Branch circuits in a 42-way lighting panelboard need a common earth terminal bar. Many are earthed through their metal conduit, so at least 24 terminals are enough. Each takes one copper wire from 14 to 4 AWG, the largest about 5.9 mm across its strands, and is tightened from the front.

The bar stands upright in the wiring space beside the breakers. It lies on two raised, bare metal seats of 18 mm diameter on the cabinet's back, each with an M5 thread, 158 mm apart. The cabinet's side is 47.5 mm from the line of the seats, and the wires come in across the bar. Lengthwise there is room for 318 mm, centred between the seats.

It carries current only during an earth fault. The cabinet hangs indoors at up to 40 °C. We build 4,000 panelboards a year, with one bar in each.

At least 24 wires must be clamped from the front, so each gets a 6.3 mm hole across the bar, which passes the 5.9 mm strands of 4 AWG, and an M6 set screw from the top. At 7.9 mm pitch, 1.6 mm of metal stays between wire holes. A 232 mm bar has 29 places; two go to the M5 fixing screws, 158 mm apart, and 27 are terminals.

The section is 12 x 16 mm. The width leaves 3 mm on each side of an M6 thread. The height gives 7.3 mm of thread above the wire. The screw hole is drilled down to the wire hole's floor, but its thread ends 1.6 mm above that, which is as much as a 14 AWG wire is thick. The M6 x 12 set screws therefore have half dog points, 4 mm across and 1.5 mm long, which reach on down and close on that wire too; plain points could leave it loose.

Aluminium 6061-T6 is cheaper than copper, and there is room for the section. The bar is sawn from stock, then drilled and tapped in two set-ups. Tin plating keeps oxide from forming where copper wires and the steel seats touch it.

The part in build123d (millimetres):

```python
"""Ground bar."""

import math
from build123d import *

SIDES = (-1, 1)
UP = (Align.CENTER, Align.CENTER, Align.MIN)
DOWN = (Align.CENTER, Align.CENTER, Align.MAX)
M5_CLEAR = 5.5
PITCH = {5: 0.8, 6: 1, 8: 1.25, 10: 1.5, 20: 2.5}  # ISO metric coarse
DRILL_POINT = 140
WAY_PITCH, WAY_D, WAY_DROP = 7.9, 6.3, 10.5  # terminals for 14 to 4 AWG, so far under a bar's top
GROUND_BAR_W, GROUND_BAR_L, GROUND_BAR_H, GROUND_WAYS, GROUND_FIX_WAY = 12, 232, 16, 27, 10
WAY_SCREW_D = 6
GROUND_FIX = GROUND_FIX_WAY * WAY_PITCH


def span(size, middle=0):
    return middle - size / 2, middle + size / 2


def holes(points, d, zs, plane=Plane.XY, mode=Mode.SUBTRACT):
    """Round holes at points of a plane, between two heights above it."""
    with Locations(*[plane.location * Pos(*p, sum(zs) / 2) for p in points]):
        Cylinder(d / 2, abs(zs[1] - zs[0]), mode=mode)


def terminal_depths(d, drop, screw):
    """A terminal's screw hole is drilled to the floor of its wire hole and tapped as far as that allows, so that the screw closes on the thinnest wire."""
    floor = round(drop + d / 2 - 0.05, 1)
    return floor, floor - 1.6 * PITCH[screw]


def terminals(width, height, ys, d=WAY_D, drop=WAY_DROP, screw=WAY_SCREW_D):
    """A wire hole through a bar that lies along y, and a tapped hole down across it, at each y."""
    holes([(y, height - drop) for y in ys], d, span(width), Plane.YZ)
    core, (drilled, tapped) = screw - PITCH[screw], terminal_depths(d, drop, screw)
    holes([(0, y) for y in ys], screw, (height - tapped, height))
    with Locations(*[(0, y, height - drilled) for y in ys]):
        Cylinder(core / 2, drilled, align=UP, mode=Mode.SUBTRACT)
        Cone(0.1, core / 2, core / 2 / math.tan(math.radians(DRILL_POINT / 2)), align=DOWN, mode=Mode.SUBTRACT)


GROUND_WAY_Y = [k * WAY_PITCH for k in range(-(GROUND_WAYS // 2) - 1, GROUND_WAYS // 2 + 2) if abs(k) != GROUND_FIX_WAY]

with BuildPart() as bar:
    Box(GROUND_BAR_W, GROUND_BAR_L, GROUND_BAR_H, align=UP)
    terminals(GROUND_BAR_W, GROUND_BAR_H, GROUND_WAY_Y)
    holes([(0, s * GROUND_FIX) for s in SIDES], M5_CLEAR, (0, GROUND_BAR_H))

result = bar.part
```
